- Half of a round screen that closes the gap under a robot's raised platform, against fingers and dust.
- Datum: the platform carrier's top face, z = 0, 480 mm across, and its axis. The carrier can take threads near its edge.
- Outside: a fixed cover with a round opening, 251 mm radius. Its rim is at z = 20 with the carrier down and z = -40 with it up, plus 3 mm of overtravel. On a ramp the carrier pitches up to 1.1 degrees against the cover, about a level cross axis 234 mm from its own, on the pinion's side, and 216 mm below z = 0 with the carrier up.
- Above: a turning plate at z = 32.
- Below: fixed walls at z = -50 with the carrier down, or -47 at its lowest. Under the middle of each half a wheel gearbox, which doesn't pitch with the carrier, comes up to z = -58 with the carrier down, or -55 at its lowest.
- A 55 mm pinion turns 205 mm from the axis, where the two halves meet. Its teeth begin at z = 4.
- No load but a knock. 2,000 halves a year.

A thin curved wall with a flange, at 2,000 a year, suits injection moulding; ABS takes knocks. The wall is 3 mm thick at 245 mm radius: 6 mm inside the cover's opening and 2 mm outside the carrier.

It reaches down to z = -49, so with the carrier level it overlaps the cover's rim by 9 mm at the top of the stroke and by 6 mm at the upper stop. Its top at z = 26 is 6 mm below the turning plate.

Ramps set that length. A pitch of 1.1 degrees lifts the side away from the pinion by (234 + 245) x sin 1.1° = 9 mm, and the gap beside it grows from 7 to 10 mm. A wall down to z = -43 would do for a level carrier, but with the carrier up it would then stand 6 mm above the rim: a fingertip gets in. At z = -49 the lower edge stays level with the rim at the top of the stroke, but a step of 3 mm is left at the upper stop. A wall 3 mm longer still would strike the wheel gearboxes: a pitch brings them 234 x sin 1.1° = 4.5 mm nearer, to z = -50.5 at the lower stop, which is 1.5 mm below this one. The 10 mm beside it stays while the robot pitches, so hands must keep off there on a ramp.

The fixed walls below are too high for this length: at the lower stop they would stand 2 mm above the lower edge. Their designer is asked to cut them 6 mm lower, to z = -56 with the carrier down, which leaves 4 mm at the lower stop. The skirt can't be fitted before that is done.

The flange is only 2 mm thick, because the pinion's teeth pass over its inner edge at z = 4. Both faces of the wall lean 0.75 degrees toward each other, upward and downward from the flange, for the mould. That thins it from 3 mm to 2.3 mm at its top and 1.7 mm at its lower edge. The flange's root has a 1 mm radius.

The middle screw has a round hole. The outer two have 6 x 4.5 mm slots that point at it: an M4 screw has 1 mm each way there, which over 234 mm takes up 0.4% of scatter in shrinkage.

The part in FreeCAD (millimetres):

```python
"""Skirt half."""

import math
import FreeCAD as App
import Part
from FreeCAD import Vector


def circle_of(radius, count, first=0, about=(0, 0)):
    """Evenly spaced points on a bolt circle."""
    turns = [math.radians(first + 360 * k / count) for k in range(count)]
    return [(about[0] + radius * math.cos(t), about[1] + radius * math.sin(t)) for t in turns]


WIDTH = 650
SEAM = 0.5
RIB_ROOT_R = 1
SKIRT_R, SKIRT_WALL, SKIRT_ABOVE, SKIRT_BELOW, SKIRT_FLANGE_R = 245, 3, 26, 49, 229
SKIRT_SCREWS, SKIRT_SLOT, SKIRT_FLANGE_T = circle_of(234, 6, 30), 6, 2
CLEAR = {3: 3.4, 4: 4.5, 5: 5.5, 6: 6.6, 8: 9}


def tan(degrees):
    return math.tan(math.radians(degrees))


def section(*points):
    """The half section of a round piece, as (radius, z) corners."""
    corners = [Vector(r, 0, z) for r, z in points]
    return Part.Face(Part.makePolygon(corners + corners[:1]))


def slot(length, width, depth):
    """A slot along x, centred on the origin, that rises from z = 0."""
    r = width / 2
    c = length / 2 - r
    outline = Part.Wire([
        Part.LineSegment(Vector(-c, -r, 0), Vector(c, -r, 0)).toShape(),
        Part.Arc(Vector(c, -r, 0), Vector(c + r, 0, 0), Vector(c, r, 0)).toShape(),
        Part.LineSegment(Vector(c, r, 0), Vector(-c, r, 0)).toShape(),
        Part.Arc(Vector(-c, r, 0), Vector(-c - r, 0, 0), Vector(-c, -r, 0)).toShape(),
    ])
    return Part.Face(outline).extrude(Vector(0, 0, depth))


def make_skirt_half():
    """About the carrier's top face."""
    inner, lean = SKIRT_R - SKIRT_WALL, tan(0.75)
    profile = section((SKIRT_FLANGE_R, 0), (inner, 0), (inner + SKIRT_BELOW * lean, -SKIRT_BELOW), (SKIRT_R - SKIRT_BELOW * lean, -SKIRT_BELOW), (SKIRT_R, 0),
                      (SKIRT_R - SKIRT_ABOVE * lean, SKIRT_ABOVE), (inner + SKIRT_ABOVE * lean, SKIRT_ABOVE), (inner, SKIRT_FLANGE_T), (SKIRT_FLANGE_R, SKIRT_FLANGE_T))
    skirt = profile.revolve(Vector(0, 0, 0), Vector(0, 0, 1), 360)
    roots = [e for e in skirt.Edges if isinstance(e.Curve, Part.Circle) and abs(e.Curve.Radius - inner) < 0.01]
    skirt = skirt.makeFillet(RIB_ROOT_R, roots)

    # one half, with draft on its ends
    corners = [(SEAM / 2, 0), (SEAM / 2 + SKIRT_R * lean, -SKIRT_R), (WIDTH, 0), (SEAM / 2 + SKIRT_R * lean, SKIRT_R)]
    outline = Part.makePolygon([Vector(-WIDTH / 2, y, z) for y, z in corners + corners[:1]])
    skirt = skirt.common(Part.Face(outline).extrude(Vector(WIDTH, 0, 0)))

    # the middle hole places it; the outer slots point at that hole and take up the shrinkage's scatter
    cutters = [Part.makeCylinder(CLEAR[4] / 2, SKIRT_FLANGE_T, Vector(*SKIRT_SCREWS[1], 0))]
    for x, y in SKIRT_SCREWS[0], SKIRT_SCREWS[2]:
        cutter = slot(SKIRT_SLOT, CLEAR[4], SKIRT_FLANGE_T)
        angle = math.degrees(math.atan2(y - SKIRT_SCREWS[1][1], x))
        cutter.Placement = App.Placement(Vector(x, y, 0), App.Rotation(Vector(0, 0, 1), angle))
        cutters.append(cutter)
    return skirt.cut(cutters)


result = make_skirt_half()
Part.show(result)
```
